A robot's forearm is an aluminium tube, 84 mm outside, and this ring joins its open end to the wrist joint. Zero is the end face of the wrist's socket, plus runs into the tube. The socket has a 74 mm bore, 8 mm deep, with eight evenly spaced radial M3 countersunk screws 4.3 mm inside it and, midway between two of them, a 3 mm slot for a radial dowel at 4 mm. The tube starts at 0.5 mm; its bore is 80 mm for the first 20 mm and then steps down to 78 mm. A 4 mm dowel comes through the tube's wall at 10.5 mm, in line with that slot, to set the angle. The joint bends with up to 30 N m, and four 2.4 mm wires pass through the middle. The shop needs 500 a year.

A ring with two outside diameters does the job, and 500 a year are quickly turned from thick 6061 tube, tapped in a jig and anodised.

The tube side is a plug of 79.88 mm, which leaves a 0.06 mm film for epoxy all round. It is 20 mm long and stops on the tube's inner step. Under 30 N m the glue sees about M / (π r² L) = 30,000 / (π × 40² × 20) = 0.3 MPa, so the lap is generous. The 4 mm dowel hole halfway along sets the angle while the glue cures.

The wrist side is a spigot of 73.93 mm. Its bore narrows to 63 mm, which makes the wall 5.5 mm thick and gives the M3 screws 4.7 mm of thread. The holes go right through, so they are easy to tap and clear of chips. Round the plug the wall drops to 3.4 mm, to save weight at the far end of the arm.

CAD program (CadQuery, mm):

```python
"""Forearm end."""

import cadquery as cq

GLUE_PLAY = 0.06
DOWEL_TIGHT = 0.02
LEAD_IN = 0.5
SEAM_GAP = 0.5  # between a socket's end and its neighbour

# the three wrist joints
SMALL = dict(d=84, band=8, socket_r=37, seam_play=0.07, seam_screw=(3, 8), seam_count=8, seam_row=4.3, seam_dowel=(3, 6))
SMALL_R = SMALL["d"] / 2
SPIGOT_R = SMALL["socket_r"] - SMALL["seam_play"] / 2
TUBE_SEAT_D = 80
TUBE_LAP = 20
LAP_DOWEL = (4, 6)
PLUG_BORE, END_RING = 63, 4


def drilled(d, depth, r, z):
    """A drill's body that enters at radius r on the x side, towards the axis."""
    return cq.Workplane("YZ", origin=(r, 0, z)).circle(d / 2).extrude(-depth)


def key_hole(depth):
    """On the radial dowel that clocks a seam and takes the shocks of its torque"""
    return drilled(SMALL["seam_dowel"][0] - DOWEL_TIGHT, depth, SPIGOT_R, -SMALL["band"] / 2)


def spigot_holes(body):
    """Through to the spigot's bore."""
    depth = SPIGOT_R - PLUG_BORE / 2 + 0.5
    screw = drilled(SMALL["seam_screw"][0], depth, SPIGOT_R, -SMALL["seam_row"])
    for k in range(SMALL["seam_count"]):
        body = body.cut(screw.rotate((0, 0, 0), (0, 0, 1), 360 * (k + 0.5) / SMALL["seam_count"]))
    return body.cut(key_hole(depth))


def lap_dowel_hole(z):
    """A flush dowel goes through each glued lap of the forearm, and sets the wrist joint's axis parallel to the elbow's"""
    return drilled(LAP_DOWEL[0] - DOWEL_TIGHT, SMALL_R - PLUG_BORE / 2, SMALL_R, z)


END_SECTION = [(PLUG_BORE / 2, -SMALL["band"]), (SPIGOT_R, -SMALL["band"]), (SPIGOT_R, SEAM_GAP), (TUBE_SEAT_D / 2 - GLUE_PLAY, SEAM_GAP),
               (TUBE_SEAT_D / 2 - GLUE_PLAY, SEAM_GAP + TUBE_LAP), (TUBE_SEAT_D / 2 - 3.5, SEAM_GAP + TUBE_LAP), (TUBE_SEAT_D / 2 - 3.5, END_RING), (PLUG_BORE / 2, END_RING)]

part = (
    cq.Workplane("XZ")
    .polyline(END_SECTION)
    .close()
    .revolve(360, (0, 0, 0), (0, 1, 0))
    .faces("<Z").edges(cq.selectors.RadiusNthSelector(0)).chamfer(0.5)
    .faces("<Z").edges(cq.selectors.RadiusNthSelector(-1)).chamfer(LEAD_IN)
    .faces(">Z").edges(cq.selectors.RadiusNthSelector(-1)).chamfer(0.3)
)
part = spigot_holes(part)
part = part.cut(lap_dowel_hole(SEAM_GAP + TUBE_LAP / 2))

result = part
```
